A gripper hangs from two clamps under the plastic deck of an underwater vehicle, and the deck is open just where the front clamp sits, so a piece is needed to bridge the gap; the gripper's head can be pressed down with 60 N, 75 mm ahead of the front fixing. Measured aft from the front pair of M5 inserts in the deck, the rear pair is at 74 mm, both pairs 49 mm wide; the opening runs from 5 to 63 mm on the centre line; and the clamps, with M4 threads 40 mm apart in their tops, stand at 41 and 95 mm. The clamps' tops are level with the deck's underside, into which a pocket up to 6 mm deep may be cut, and the deck ends 10 mm ahead of the front inserts. It is for salt water, 30 a year.

A flat plate let into the deck does this, and 5052-H32 resists salt water. It is laser-cut and anodised; only the countersinks need drilling.

The 60 N acts 116 mm ahead of the front clamp, and the clamps are 54 mm apart. So the front clamp pulls down with 60 x (116 + 54) / 54 = 189 N, while the rear one presses the plate up against the deck. Between the fixings, 74 mm apart, that bends the plate by 189 x 41 x 33 / 74 = 3,460 N mm. Across the two countersinks 44 mm of width remain. At 4 mm thickness the stress is 3,460 / 117 = 30 MPa.

The plate is 62 x 110 mm, so it covers both clamps' screws and stops 4 mm short of the deck's edge. The M4 heads are sunk in its top, as the deck lies on the rear pair. Sitting in the pocket, its edges pass knocks into the deck, not through the screws.

The model, in build123d:

```python
"""Gripper plate. Forward is -y, and the deck's front inserts are at y = -180; the underside lies on z = 0."""

from build123d import *

CLEAR = {2: 2.4, 2.5: 2.9, 3: 3.4, 4: 4.5, 5: 5.5, 6: 6.6}
SIDES = (1, -1)  # port, starboard
GRIP_PLATE, GRIP_PLATE_Y, GRIP_PLATE_R, GRIP_PLATE_SCREWS = (62, 110, 4), -131, 5, [(24.5, -180), (24.5, -106)]  # it bridges the opening in the deck
CLAMP_Y, CLAMP_SCREW_X = (-139, -85), 20
CLAMP_THREAD = (4, 9.5)
DOWN = (Align.CENTER, Align.CENTER, Align.MAX)


def bore(d, depth):
    Cylinder(d / 2, depth, align=DOWN, mode=Mode.SUBTRACT)


def countersunk(d, depth):
    """The seat of an ISO 10642 screw."""
    bore(CLEAR[d], depth)
    Cone(0.01, 1.12 * d, 1.12 * d - 0.01, align=DOWN, mode=Mode.SUBTRACT)


def both(*points):
    return [(s * x, y) for s in SIDES for x, y in points]


def gripper_plate_face(grow=0):
    with BuildSketch() as face:
        with Locations((0, GRIP_PLATE_Y)):
            RectangleRounded(GRIP_PLATE[0] + 2 * grow, GRIP_PLATE[1] + 2 * grow, GRIP_PLATE_R + grow)
    return face.sketch


CLAMP_SCREWS = both(*[(CLAMP_SCREW_X, y) for y in CLAMP_Y])

with BuildPart() as plate:
    extrude(gripper_plate_face(), GRIP_PLATE[2])
    with Locations(*both(*GRIP_PLATE_SCREWS)):
        Hole(CLEAR[5] / 2)
    with Locations(*[(x, y, GRIP_PLATE[2]) for x, y in CLAMP_SCREWS]):
        countersunk(CLAMP_THREAD[0], GRIP_PLATE[2])

result = plate.part
```
